Nitrogen at up to 0.1 bar must reach the top of a hydrogen cooler from a valve near the floor, at each start and stop. Take the cooler's port as the datum: it points up and has a weld end of 60.3 × 4. The valve, about 4 kg, has the same weld end, which also points up, 200 to the left, 290 to the front and 3,441 below. Two upright vessels, Ø1,400, stand in the way, with their axes 490 behind the port and 1,210 in front of it. The hall is damp, with some lye in the air. One goes into each of 20 plants a year.

The shortest way down is the gap of 300 between the two vessels. The pipe rises 179 from the port, crosses 352 on a slant, and drops 3,620 to the valve. On that line it clears the nearer vessel by 75.

I bend it from one length of stainless 304 tube, 60.3 × 4, the size of both weld ends. Two bends of 90° on a radius of 120 do it, so there are only two welds, one at each end, and no fittings that could leak hydrogen back into the hall.

Between the bends 112 of straight tube remains for the bender's clamp. The rise keeps 59 straight above the port, enough to reach round with a weld. The pipe also carries the light valve at its foot.

The model, in OpenSCAD:

```openscad
// Purge pipe.

$fn = 192;
eps = 0.01;

DN50 = [60.3, 4, 120];  // outer diameter, wall, bend radius
PURGE_AT = [12550, 6670];
AXIS_Y = 6600;
SEP_X = 12750;
SEP_SIDE = 850;
SEP_D = 1400;
SEP_Z1 = 3905;
HEAD_RISE = 1 - sqrt(pow(0.9, 2) - pow(0.4, 2));  // of a torispherical head, in diameters
HEAD_SKIRT = 25;  // its straight flange, which keeps the weld off the knuckle
SEP_TOP = SEP_Z1 + HEAD_SKIRT + HEAD_RISE * SEP_D;
H2_Y = AXIS_Y + SEP_SIDE;
DEMISTER_D = 300;
DEMISTER_Z = 230;
PURGE_DY = -490;
PURGE_Z = 4770;
PURGE_VALVE_Z = 1150;
PURGE_PIPE = [
    [SEP_X, H2_Y + PURGE_DY, SEP_TOP + DEMISTER_Z + DEMISTER_D / 2 + 10],
    [SEP_X, H2_Y + PURGE_DY, PURGE_Z],
    [PURGE_AT[0], PURGE_AT[1], PURGE_Z],
    [PURGE_AT[0], PURGE_AT[1], PURGE_VALVE_Z]
];

d = DN50[0];
wall = DN50[1];
radius = DN50[2];
points = [for (p = PURGE_PIPE) p - PURGE_PIPE[0]];

across = points[2] - points[1];
run = norm(across);
bend_z = points[1][2] - radius;  // height of the bend centres
bottom = points[3][2];

// Quarter bend about the origin, from +x up to +z
module bend(r) {
    rotate([90, 0, 0])
        rotate_extrude(angle = 90)
            translate([radius, 0])
                circle(r);
}

// Solid rod along the route in the XZ plane, longer by extra at both ends
module rod(r, extra = 0) {
    // riser
    translate([0, 0, -extra])
        cylinder(r = r, h = bend_z + extra + eps);

    translate([radius, 0, bend_z])
        mirror([1, 0, 0])
            bend(r);

    // level leg
    translate([radius - eps, 0, bend_z + radius])
        rotate([0, 90, 0])
            cylinder(r = r, h = run - 2 * radius + 2 * eps);

    translate([run - radius, 0, bend_z])
        bend(r);

    // drop to the purge valve
    translate([run, 0, bottom - extra])
        cylinder(r = r, h = bend_z - bottom + extra + eps);
}

rotate([0, 0, atan2(across[1], across[0])])
    difference() {
        rod(d / 2);
        rod(d / 2 - wall, extra = 1);
    }
```
